Two halves of a 35 mm conveyor shaft meet end to end in the middle of a pallet deck, with a 2 mm gap, and have to turn as one. Each half has its own drive chain, so the joint normally carries only the difference. If one chain runs slack between this shaft and the drive, the joint has to pull that side's deck chain and flap chain, which together bear half of two 1000 kg pallets: 9.8 kN × 0.25 × 69 mm = 169 N·m toward the flaps. The other way it pulls only the flap chain, with half a pallet: 85 N·m. Each shaft end has a 10 x 8 x 40 mm parallel key, its middle 27 mm from the joint, sunk 5 mm. Both halves run in bearings of their own. The hall is damp, the speed 28 rpm, and 60 are needed a year.

At 28 rpm and with both shaft halves held in line by their own bearings, a plain rigid sleeve is enough. It is bored from 60 mm bright C45 bar and zinc plated against the damp.

The keys end 47 mm from the joint, so a length of 100 mm covers them with 3 mm to spare at each end. One 10 mm keyway broached right through serves both keys and lines up the two halves.

A key bears on the sleeve over 30 x 3 mm. At 169 N·m the force is 169 / 0.0175 = 9.7 kN, or 107 MPa, about a third of C45's yield strength. Over the keyway 9 mm of wall remain.

An M8 set screw over each shaft end, a quarter turn from the keyway, stops the sleeve from creeping along. The bore's edges are chamfered 1 mm so that it slides on easily.

The part in OpenSCAD (millimetres):

```openscad
// Coupling.

$fn = 96;

SHAFT_D = 35;
SHAFT_KEY = [10, 8, 5];
HUB_D = 60;
COUPLING_L = 100;
COUPLING_KEY = 27;
eps = 0.01;

function keyway_top(key, d) = d / 2 - key[2] + key[1] + 0.3;

module hub_keyway(key, d, l) {
    translate([0, -key[0] / 2, -l / 2 - eps])
        cube([keyway_top(key, d), key[0], l + 2 * eps]);
}

// The chamfered bore of a hub on a deck shaft, from z1 to z0.
function bored(z0, z1) =
    let (r = SHAFT_D / 2)
    [[r + 1, z1], [r, z1 - 1], [r, z0 + 1], [r + 1, z0]];

COUPLING_SKIN = [
    [HUB_D / 2 - 2, -COUPLING_L / 2],
    [HUB_D / 2, 2 - COUPLING_L / 2],
    [HUB_D / 2, COUPLING_L / 2 - 2],
    [HUB_D / 2 - 2, COUPLING_L / 2]
];

module sleeve() {
    difference() {
        rotate_extrude()
            polygon(concat(COUPLING_SKIN, bored(-COUPLING_L / 2, COUPLING_L / 2)));
        hub_keyway(SHAFT_KEY, SHAFT_D, COUPLING_L);
        for (s = [1, -1])
            translate([0, 0, s * COUPLING_KEY])
                rotate([-90, 0, 0])
                    cylinder(d = 8, h = HUB_D / 2 + eps);
    }
}

sleeve();
```
